In each of a robot's six joints, a small push solenoid holds down a brake pin. This part carries the solenoid. Origin: the pin's axis at the plate's top face, X pointing away from the joint's centre.

- Solenoid: frame 20 high × 12 wide × 11 mm deep, centred on X = 0. Its lower end is at height 3.3 and its mounting face at Y = −6.3. It has two M2 threads at X = 0, heights 8.3 and 18.3.
- The plunger must stay within 0.3 mm of the pin's axis.
- A catch wheel turns at heights 0.8 to 2.8 mm. Its rim comes to X = −1.6 at Y = 0 and falls away to either side.
- A circuit board lies at height 25.
- The plate is aluminium and may be drilled and reamed beside the pin, toward −Y.
- 9,000 a year for 1,500 robots.

At 9,000 a year a die casting in A380 can include the locating features, so no loose dowels are needed. Two cast pegs, 2.44 mm in diameter and 9.8 mm apart, enter 2.5 mm reamed holes in the plate. Screws alone would leave the position to their clearance.

The solenoid stands on a ledge at height 3.3 and against a cheek at X = 6, half its width. These two faces and the upright behind it place the plunger before its screws are tightened.

The foot's inner edge stays at X = −1 to clear the wheel. The solenoid's screws are at X = 0, though, and their heads need 1.9 mm on each side. From height 5 the 1.8 mm upright therefore reaches over the wheel to X = −3.

The foot is about 2 mm thick and runs back to Y = −16.5, with two holes for M2 screws. The top, at 21.5 mm, leaves 3.5 mm under the board.

CAD program (build123d, mm):

```python
"""Solenoid bracket. Its two pegs keep the plunger within 0.3 of the pin's axis."""

import math
from dataclasses import dataclass
from types import SimpleNamespace as Sizes
from build123d import *

DRAFT = math.tan(math.radians(1))
PIN = Sizes(d=6, play=0.06, sunk=8, foot=-7.5, top=0.3, bore=4, spring=7, stroke=2.5)
SOLENOID = Sizes(long=20, wide=12, high=11, wall=1, axis=6.3, coil=8.6, core=6, plunger=4, rod=1.5, head=(2.2, 0.5), holes=(5, 15), screw=(2, 3))
SOLENOID_AT = PIN.top + SOLENOID.head[1] + PIN.stroke
BRACKET = Sizes(thick=1.8, high=21.5, foot=2, reach=16.5, inner=-1, outer=8, overhang=(-3, 5), ledge=2.3, corner=1, hole=2.5,  # from the pin's axis
                holes=((1.8, -13.7), (5.2, -11)), pegs=((1, -6.5), (6.2, -14.8)))
PEG = Sizes(d=2.5, play=0.06, long=2)
FLIP = Rot(180, 0, 0)


class R(float):
    """Marks a corner's size as a radius; a plain number is a chamfer."""


def contour(points):
    """Corners (diameter, z[, chamfer or R]) of a closed section as (radius, z, centre); centre is that of the arc which ends there."""
    spots, out = [Vector(p[0] / 2, p[1]) for p in points], []
    for k, (point, here) in enumerate(zip(points, spots)):
        if len(point) < 3:
            out.append((here.X, here.Y, None))
            continue
        back, on = (spots[k - 1] - here).normalized(), (spots[(k + 1) % len(spots)] - here).normalized()
        size, centre = point[2], None
        if isinstance(size, R):
            half = math.acos(back.dot(on)) / 2
            middle = here + (back + on).normalized() * (size / math.sin(half))
            size, centre = size / math.tan(half), (middle.X, middle.Y)
        start, end = here + back * size, here + on * size
        out += [(start.X, start.Y, None), (end.X, end.Y, centre)]
    return out


def section(points):
    """The sketch of a round piece's half section."""
    corners = contour(points)
    with BuildSketch(Plane.XZ, mode=Mode.PRIVATE) as sketch:
        with BuildLine():
            for a, b in zip(corners, corners[1:] + corners[:1]):
                start, end = Vector(a[:2]), Vector(b[:2])
                if b[2]:
                    centre = Vector(b[2])
                    ThreePointArc(start, centre + (start + end - centre * 2).normalized() * (start - centre).length, end)
                else:
                    Line(start, end)
        make_face()
    return sketch.sketch


def turned(points):
    with BuildPart() as piece:
        revolve(section(points), Axis.Z)
    return piece.part


@dataclass
class Holes:
    """Like holes in the face z = at of a frame, drilled from above, or from below if side is -1."""
    name: str
    places: list
    at: float
    d: float
    deep: float
    side: int = 1
    frame: Location = None
    thread: tuple = None  # size, pitch, depth
    counterbore: tuple = None  # diameter, depth
    countersink: float = None  # diameter, at 90 degrees
    reamed: bool = False
    flat: bool = False

    def mouths(self):
        return [(self.frame or Pos()) * Pos(x, y, self.at) * (Pos() if self.side > 0 else FLIP) for x, y in self.places]


def drill(*sets):
    """Cuts sets of holes from the piece that is being built."""
    tools = []
    for holes in sets:
        wide, down = holes.counterbore or (holes.thread[::2] if holes.thread else (holes.d, None))
        point = 0 if holes.flat else holes.d / 2 * math.tan(math.radians(20))
        step = [(wide, -down), (holes.d, -down)] if down else []
        if holes.countersink:
            wide, step = holes.countersink, [(wide, (wide - holes.countersink) / 2), *step]
        tool = turned([(0, 0), (wide, 0), *step, (holes.d, -holes.deep), (0, -holes.deep - point)])
        tools += [mouth * tool for mouth in holes.mouths()]
    add(tools, mode=Mode.SUBTRACT)


def bracket_body():
    """Round the brake pin's axis. The solenoid is set on the ledge and against the cheek; the upright overhangs the catch wheel's arms."""
    b, seat, cheek, (edge, under) = BRACKET, Plane.XZ.offset(SOLENOID.axis), SOLENOID.wide / 2, BRACKET.overhang
    long = b.reach - SOLENOID.axis
    with BuildPart() as body:
        with BuildSketch(seat) as upright:
            Polygon((b.inner, 0), (b.outer, 0), (b.outer, b.high), (edge, b.high), (edge, under), (b.inner, under), align=None)
            fillet(upright.vertices().group_by(Axis.X)[0], b.corner)
        extrude(amount=b.thick)
        with BuildSketch(seat):
            Polygon((b.inner, 0), (b.outer, 0), (b.outer, b.high), (cheek, b.high), (cheek, SOLENOID_AT), (b.inner, SOLENOID_AT), align=None)
        extrude(amount=-b.ledge)
        for along in (0, long):  # the foot, with its draft
            with BuildSketch(seat.offset(along)):
                with Locations(((b.inner + b.outer) / 2, 0)):
                    Rectangle(b.outer - b.inner - 2 * DRAFT * along, b.foot - 0.6 * DRAFT * (along - long / 2), align=(Align.CENTER, Align.MIN))
        loft()
        with Locations(*b.pegs):
            add(turned([*shank(PEG.d - PEG.play, PEG.long), (0, 0)]))
    return body.part


def bracket_holes():
    b = BRACKET
    return [Holes("solenoid holes", SOLENOID_PLACES, b.thick, b.hole, b.thick, frame=Pos(0, 0, SOLENOID_AT) * SOLENOID_BASE, flat=True),
            Holes("foot holes", b.holes, 0, b.hole, b.foot + 0.5, side=-1, flat=True)]


SOLENOID_BASE = Pos(0, -SOLENOID.axis) * Rot(90, 0, 0)  # +z out of the face that seats on the bracket, +y up
SOLENOID_PLACES = [(0, z) for z in SOLENOID.holes]


def shank(m, long):
    return [(0, -long), (m, -long, 0.12 * m), (m, 0)]


with BuildPart() as bracket:
    add(bracket_body())
    drill(*bracket_holes())

result = bracket.part
```
